- Glowing tile low on a simulator's leg: it spreads the light of a small LED module behind it.
- Seat: a flat strip, 40 mm wide. Datum: the middle of the light opening in it, 20 wide and 32 long.
- Along the strip, its lower end is 50 mm below the datum and the next tile begins 47 mm above.
- Two 3.5 mm tapping screws, heads 6.6 across, pass through tile and strip into the cover behind, at 26 mm above and below the datum.
- Light load: wiping and the odd knock. Warmth from a 0.5 W light.
- Needed: 1,800 a year.

The tile must let light through yet hide the LED module, so it is opal acrylic, 3 mm thick. Laser cutting gives the whole part in one pass, with clean edges and no tool.

It measures 38 by 78 mm. That keeps it 1 mm inside each side of the strip, so a slightly turned tile does not overhang, and leaves 8 mm to the next tile. It overlaps the light opening by 9 mm at the sides and 23 at the ends, which stops light leaking round it.

The screw holes are 4 mm for 3.5 mm screws, so the threads do not cut into the acrylic or wedge it apart. Each hole keeps 11 mm of material to the tile's end and lies 8 mm clear of the light opening. The corners have a 2 mm radius, since sharp acrylic corners chip.

The model, in CadQuery:

```python
"""Lower tile."""

import cadquery as cq

TAP_CLEAR = 4
STRIP_W = 40
TILE_L = 78
TILE_T = 3
TILE_SCREWS = (-26, 26)

holes = [(0, z) for z in TILE_SCREWS]

result = (
    cq.Workplane("XY")
    .rect(STRIP_W - 2, TILE_L)
    .extrude(TILE_T)
    .edges("|Z")
    .fillet(2)
    .pushPoints(holes)
    .circle(TAP_CLEAR / 2)
    .cutThruAll()
)
```
